Design the carrier that holds an encoder's code disc on its shaft. The datum is the disc's front face, z rearward, in mm.

The disc is foil, 0.2 thick, with a 10 bore that has one flat 4.6 from the axis. Its slots begin at radius 13.1. It must run flat, since a fixed mask stands 0.2 in front of it, and it must never work loose or turn on its carrier.

The shaft's tail is 5.99 in diameter and ends at z = -0.4. It has a flat 2.5 from the axis, from z = -5.9 to the end, on the same side as the disc's flat. A shim on the shaft's collar offers a seat at z = -7.4, 12 in diameter.

Keep everything that turns within 20 diameter ahead of the disc, and no more than 1.2 behind the datum. Speed reaches 5,000 rpm; torque is negligible. We build 4,000 a year.

Foil this thin has no room for screws, so the hub grips it with its own metal. A pilot of 9.98 mm, with a matching flat, centres and clocks the disc. Its lip is then rolled outward to 11.6 mm, 0.4 mm thick, and covers the bore's edge by 0.8 mm. It ends 0.6 mm behind the datum. Aluminium 6061 in the soft T4 temper takes that rolling.

The disc rests on a 15 mm face. Face, pilot and 6 mm bore are turned in one chucking, so the disc runs flat and true. The hub is 7.4 mm long and seats on the shim.

An M3 set screw halfway along, at z = -3.7, bears on the shaft's flat. The wall there is 4.5 mm thick, so a 4 mm screw has 3.5 mm of thread and stays below the surface.

The model, in CadQuery:

```python
"""Disc hub."""

import cadquery as cq

M3 = (3, 0.5)
BEARING_W = 7
BEARING_SPAN = 14  # centre to centre
BOSS_L = 7
DECK_Z = 12.5
REAR_BEARING_Z = BEARING_SPAN - BOSS_L
TURRET_Z = REAR_BEARING_Z + BEARING_W
COLLAR_L = 2
HUB_BORE = 6  # H7
TAIL_Z = TURRET_Z + COLLAR_L
SHIM_T = 0.5
HOLDER_H = 11
DISC_BORE = 10
DISC_FLAT = 4.6
FOIL = 0.2
MASK_GAP = 0.2
MASK_Z = DECK_Z + HOLDER_H
DISC_Z = MASK_Z + FOIL + MASK_GAP
HUB_D, HUB_L = 15, DISC_Z - TAIL_Z - SHIM_T
PILOT_D, PILOT_FLAT, LIP_BORE = DISC_BORE - 0.02, DISC_FLAT - 0.01, 8.4
SWAGE_D, SWAGE_T = 11.6, 0.4  # the lip, rolled over the disc
BEYOND = (False, True, False)  # a box that cuts a flat


def half_section(*corners):
    """The outline of a round piece, from (diameter, z) corners."""
    return cq.Workplane("XZ").polyline([(d / 2, z) for d, z in corners]).close()


LIP_H = FOIL + SWAGE_T * (SWAGE_D**2 - LIP_BORE**2) / (PILOT_D**2 - LIP_BORE**2)  # before it is rolled over
swaged = True

lip = [(PILOT_D, LIP_H), (LIP_BORE, LIP_H)]
if swaged:
    lip = [(PILOT_D, FOIL), (SWAGE_D, FOIL), (SWAGE_D, FOIL + SWAGE_T), (LIP_BORE, FOIL + SWAGE_T)]

hub = half_section(
    (HUB_BORE, -HUB_L), (HUB_D, -HUB_L), (HUB_D, 0), (PILOT_D, 0), *lip,
    (LIP_BORE, 0), (HUB_BORE, 0),
).revolve(360, (0, 0, 0), (0, 1, 0))

flat = cq.Workplane("XY", origin=(PILOT_FLAT, 0, 0)).box(
    HUB_D, HUB_D, FOIL if swaged else LIP_H, centered=BEYOND
)
screw_hole = cq.Workplane("YZ", origin=(0, 0, -HUB_L / 2)).circle(M3[0] / 2).extrude(HUB_D)

result = hub.cut(flat).cut(screw_hole)
```
